When a workbench is folded, its leg frames must stay shut while it is carried. This piece hangs from the underside of the 20 mm MDF top and catches the last crossbar as it swings up from below. The bar is a tube with 2 mm walls, 20 mm high, its centre 58 mm below the board; its near face has an 11 mm hole on that centre. The frames hang on the catch with about 40 N, and jolts bring 100 N. One finger must free it with less than 30 N. There is room for 73 mm below the board, and for 34 mm from the bar's face back to a steel bearer. Vans and workshops, dust and damp air; 5,000 a year.

The catch has to flex at every folding, so it is one acetal moulding whose arm is the spring. The arm is 56 mm wide, 3 mm thick and 70 mm long, and hangs 0.5 mm from the bar.

Its barb stands out 3.3 mm, so it reaches 2.8 mm past the bar's face and right through the 2 mm wall. The barb's long lower slope lets the rising bar push the arm aside. Its flat upper ledge, 54 mm below the board, then holds the edge of the hole: 100 N shears its root of 6 × 7 mm with 2.4 MPa.

A hooked tab, 22 mm wide, gives a finger something to pull away from the bar. Near the arm's end about 15 N bends the barb clear, with some 12 MPa at the root. The foot reaches back 28 mm, short of the bearer, and takes two screws 40 mm apart.

CAD program (FreeCAD, mm):

```python
"""Transport clip. Hangs under the top; its barb snaps into the hole of the folded right crossbar, and a finger behind its tab pulls it free."""

import math

import FreeCAD as App
import Part
from FreeCAD import Vector

HEIGHT = 800
BOTH = (-1, 1)
RIB_DRAFT = 0.5
TOP_T = 20
MID_Z = 737
PIVOT_STEP = 15
SCREW_HOLE = 4.5
CLIP_T, CLIP_W, CLIP_L, CLIP_BASE, CLIP_SCREWS, CLIP_BARB = 3, 56, 70, 28, (12, 20), 3.3  # a pull of about 15 N on its tab frees it
CLIP_TAB, CLIP_TAB_W = (23, 44), 22  # how far its finger tab lies out and down, and its width


def pivot_z(end):
    """Height of the leg pivots at the left (-1) or right (1) end."""
    return MID_Z - end * PIVOT_STEP


BRACE_Z = pivot_z(1)


def outline(corners, y=0, inset=0):
    """Wire at y from counterclockwise corners (x, z) or (x, z, radius), moved inwards by inset."""
    points = [Vector(c[0], 0, c[1]) for c in corners]
    sides = [(b - a).normalize() for a, b in zip(points, points[1:] + points[:1])]
    pieces = []
    for i, c in enumerate(corners):
        before, after = sides[i - 1], sides[i]
        n1 = Vector(-before.z, 0, before.x)
        n2 = Vector(-after.z, 0, after.x)
        corner = points[i] + (n1 + n2) * (inset / (1 + n1.dot(n2)))
        corner.y = y
        if len(c) == 2:
            pieces.append((corner,))
            continue
        turn = 1 if n1.dot(after) > 0 else -1  # -1 at an inner corner
        radius = c[2] - turn * inset
        length = radius * math.tan(before.getAngle(after) / 2)
        start = corner - before * length
        end = corner + after * length
        center = start + n1 * (turn * radius)
        middle = center + (corner - center).normalize() * radius
        pieces.append((start, middle, end))

    edges = []
    for i, piece in enumerate(pieces):
        if len(piece) == 3:
            edges.append(Part.Arc(*piece).toShape())
        following = pieces[(i + 1) % len(pieces)]
        edges.append(Part.LineSegment(piece[-1], following[0]).toShape())
    return Part.Wire(edges)


CLIP_CATCH = BRACE_Z + 4 - (HEIGHT - TOP_T)

t, (out, down) = CLIP_T, CLIP_TAB
arm = [(0, 0), (0, -CLIP_L, 1), (t, -CLIP_L, 1), (t, -t, 2), (CLIP_BASE, -t, 1), (CLIP_BASE, 0)]
tab = [(1, -down), (1, -down - t), (out - t, -down - t, 3), (out, -CLIP_L, 1), (out + t, -CLIP_L, 1), (out - 0.3, -down, 6)]
barb = [(1, CLIP_CATCH), (-CLIP_BARB, CLIP_CATCH), (-CLIP_BARB, CLIP_CATCH - 0.8), (1, CLIP_CATCH - 9)]

# one half, drafted from the middle plane outwards, then mirrored
ribs = []
for corners, width in ((arm, CLIP_W), (tab, CLIP_TAB_W), (barb, 6)):
    inset = width / 2 * math.tan(math.radians(RIB_DRAFT))
    ribs.append(Part.makeLoft([outline(corners), outline(corners, -width / 2, inset)], True, True))
clip = ribs[0].multiFuse(ribs[1:])
clip = clip.fuse(clip.mirror(Vector(0, 0, 0), Vector(0, 1, 0)))

screws = [
    Part.makeCylinder(SCREW_HOLE / 2, CLIP_T, Vector(CLIP_SCREWS[0], s * CLIP_SCREWS[1], -CLIP_T))
    for s in BOTH
]
clip = clip.cut(screws).removeSplitter()

result = clip
Part.show(result)
```
